A small hinge plate joins the rear leg of a folding wooden bench to the front leg. All positions are from the hinge axis, a 6 mm rivet through the top of the rear leg.

- Front leg: its rear edge is 21 mm ahead of the axis. A saw kerf 3.3 mm wide and 91 mm long at the mouth is cut into that edge, with a round floor of 50 mm radius about the axis. A 6 mm rivet crosses the kerf 34 mm ahead of the axis and 9 mm down the leg.
- Rear leg: a 3.3 mm slot, its floor 20 mm from the axis. The leg swings 43 degrees over the plate.
- Load: 1,200 N from the hinge rivet toward the front leg, pointing 30 degrees up from square to it under two sitters, and up to 50 when one person stands on the front of the seat.
- Permanently damp, acidic wood; no upkeep.
- 6,000 a year.

The thrust slants up the front leg, so a plate held only by the second rivet would try to turn. I give it a half-moon foot of 50 mm radius about the hinge axis, matching the kerf's floor. Any thrust through the axis then meets the wood squarely. The foot is 80 mm wide and reaches about 50 degrees to each side, well past the 30 of two sitters. At 50 the second rivet must help, which needs a test. Mean pressure is 1,200/(80 × 3) = 5 MPa.

A lug 20 mm wide carries the hinge rivet, with 6.9 mm of metal round the hole and 10 mm of clearance to the slot's floor. At its root, 920 × 21.5/200 = 99 MPa of bending and 13 MPa of compression add up to 112, well below the 200 or so at which 304 stainless yields. That steel also resists the damp wood.

At 3 mm it slips into both saw cuts. The quantity pays for a die that pierces and blanks it from strip. Tumbling removes the burrs. The 6.2 mm holes leave play on the rivets.

CAD program (CadQuery, mm):

```python
"""Link. Hinge plate: the rear leg's thrust passes through its round foot into the post, and one rivet keeps it there."""

import math

import cadquery as cq

BAR_W = 40
HINGE_D = 6
RIVET_PLAY = 0.2
HINGE_BACK, ANCHOR_BACK, STAGGER = 41, 7, 9     # hinge rivets: behind the post's middle, and apart along it
LINK_T = 3
LINK_R, LINK_W = 50, 80                         # its foot: an arc about the hinge, bedded on the floor of the post's kerf
LINK_EYE, LINK_CORNER, LINK_SINK = 10, 3, 0.5   # its lug, its corners, and its foot below the post's edge
LINK_HOLES = [(0, 0), (-STAGGER, ANCHOR_BACK - HINGE_BACK)]

foot = BAR_W / 2 - LINK_SINK - HINGE_BACK
arc_end = -math.sqrt(LINK_R**2 - (LINK_W / 2) ** 2)  # where the foot's arc meets its sides

link = (
    cq.Workplane("XY")
    .moveTo(LINK_EYE, 0)
    .lineTo(LINK_EYE, foot)
    .lineTo(LINK_W / 2, foot)
    .lineTo(LINK_W / 2, arc_end)
    .threePointArc((0, -LINK_R), (-LINK_W / 2, arc_end))
    .lineTo(-LINK_W / 2, foot)
    .lineTo(-LINK_EYE, foot)
    .lineTo(-LINK_EYE, 0)
    .threePointArc((0, LINK_EYE), (LINK_EYE, 0))
    .close()
    .extrude(LINK_T)
    # all corners but the tangent ends of the lug's round
    .edges("|Z")
    .filter(lambda e: e.Center().y < -1)
    .fillet(LINK_CORNER)
    .faces(">Z")
    .workplane(origin=(0, 0, 0))
    .pushPoints(LINK_HOLES)
    .hole(HINGE_D + RIVET_PLAY)
)

result = link
```
